- Floor of a driverless robot that lifts 500 kg. Datum: robot's centre, x forward, mm.
- Underside 25 above the floor; shell outline 768 x 568, corners R80.
- Standing on it: steel walls at y ±140 and x ±200, and two lugs at y ±58 that bring in up to 19 kN of lift thrust.
- Drive wheels: 160 diameter, y ±229 to ±279, axle at x 0, 80 above the floor, moving 10 up and down. Their carriers, radius 60, lie at y ±207 to ±220.
- Castors at (-280, ±190) and (300, ±190) swing within radius 64.
- M4 patterns: 122 x 44 at (130, ±90) and (-130, ±103); 35 x 37 at (-155, -200); 41 x 18 at (-70, -185); 146 x 214 at (-295, 0); pairs 58 apart in y at (128, 0) and (265, 0); singles at (-157, 0) and (57, 0).
- M6 buffers at (80, ±213); M5 post screws from below at (±141, ±265) and (±163, ±265).
- 200 a year.

Everything is located from this plate, so one laser-cut blank of 7.94 mm S235 sets the outline, openings and hole positions together. It welds directly to the walls and is powder-coated with them.

The wheel notches are 156 long. With its wheel dropped 10, the tread crosses the plate's top face 71 from the axle, so 7 stays free at each end. A narrower step, 104 long, reaches in to y 203 for the carrier, which needs 47 each way.

The castor wells are 144 across, 8 clear of the swinging wheels. The front pair still leaves 12 of plate at the end.

All units screw into threads in the plate itself: 34 of M4 and two of M6. An M4 thread gets 11 turns, and no nuts hang underneath. The eight post screws come from below, so their holes are countersunk and keep the 25 clearance.

CAD program (CadQuery, mm):

```python
"""Base plate. x and y start at the robot's centre; z = 0 is the underside, 25 above the floor."""

import cadquery as cq

T_BASE = 7.94
T_WALL = 12.7
CLEAR = {3: 3.4, 4: 4.5, 5: 5.5, 6: 6.6, 8: 9, 10: 11, 12: 13}
SINK = 2.24  # ISO 10642 head over thread diameter
BOTH = (-1, 1)
HALF_L = 384
HALF_W = 284
CORNER_R = 80
POST_X = 152
POST_PITCH = 22
FOOT_SCREW_Y = 265
CASTOR_X = 280
CASTOR_Y = 190
CASTOR_WELL = 144
FRONT_CASTOR_X = 300
ROCKER_Y = 207
ROCKER_MID = ROCKER_Y + T_WALL / 2
BUFFER_X = 80
DRIVER_PITCH = (122, 44)
DRIVER_AT, CONVERTER_AT = [(130, -90), (130, 90), (-130, -103)], (-130, 103)
CONTACTOR_AT, FUSE_AT, SWITCHGEAR_PITCH = (128, 0), (265, 0), 58
RESISTOR_AT = (-155, -200)
RESISTOR_PITCH = (35, 37)
TILT_AT = (-70, -185)
TILT_PITCH = (41, 18)
TRAY_X = -295
TRAY_PITCH = (146, 214)
MIDDLE_TROUGH = (240, 72, 30)
MIDDLE_TROUGH_X = -50
TROUGH_END = 13


def grid(dx, dy, centre=(0, 0)):
    return [(centre[0] + sx * dx / 2, centre[1] + sy * dy / 2) for sx in BOTH for sy in BOTH]


BUFFERS = [(BUFFER_X, s * ROCKER_MID) for s in BOTH]
DRIVER_HOLES = [p for c in DRIVER_AT for p in grid(*DRIVER_PITCH, c)]
CONVERTER_HOLES = grid(*DRIVER_PITCH, CONVERTER_AT)
SWITCHGEAR_HOLES = [(x, y + s * SWITCHGEAR_PITCH / 2) for x, y in (CONTACTOR_AT, FUSE_AT) for s in BOTH]
UNIT_HOLES = DRIVER_HOLES + CONVERTER_HOLES + SWITCHGEAR_HOLES + grid(*RESISTOR_PITCH, RESISTOR_AT) + grid(*TILT_PITCH, TILT_AT)
TRAY_HOLES = grid(*TRAY_PITCH, (TRAY_X, 0))
BASE_TROUGH_HOLES = [(MIDDLE_TROUGH_X + s * (MIDDLE_TROUGH[0] / 2 - TROUGH_END), 0) for s in BOTH]
CASTOR_SPOTS = [(x, s * CASTOR_Y) for x in (-CASTOR_X, FRONT_CASTOR_X) for s in BOTH]
DOOR_SCREW_X, COVER_SCREW_X = POST_X - POST_PITCH / 2, POST_X + POST_PITCH / 2
FOOT_HOLES = [spot for x in (DOOR_SCREW_X, COVER_SCREW_X) for spot in grid(2 * x, 2 * FOOT_SCREW_Y)]


def pocket(width, y0, y1):
    """A cutter from y0 to y1, its two inner corners rounded."""
    return (
        cq.Workplane("XY")
        .box(width, y1 - y0, T_BASE, centered=(True, False, False))
        .edges("|Z and <Y")
        .fillet(5)
        .translate((0, y0, 0))
    )


# notches for each drive wheel and its carrier, the rocker
notch = pocket(156, 225, 300).union(pocket(104, 203, 300))

plate = (
    cq.Workplane("XY")
    .rect(2 * HALF_L, 2 * HALF_W)
    .extrude(T_BASE)
    .edges("|Z")
    .fillet(CORNER_R)
    .cut(notch)
    .cut(notch.mirror("XZ"))
)

for spots, d in (
    (CASTOR_SPOTS, CASTOR_WELL),
    (UNIT_HOLES + TRAY_HOLES + BASE_TROUGH_HOLES, 4),
    (BUFFERS, 6),
):
    holes = cq.Workplane("XY").pushPoints(spots).circle(d / 2).extrude(T_BASE)
    plate = plate.cut(holes)

# through holes from the underside, for ISO 10642 heads
result = (
    plate.faces("<Z")
    .workplane(origin=(0, 0, 0))
    .pushPoints(FOOT_HOLES)
    .cskHole(CLEAR[5], SINK * 5, 90)
)
```
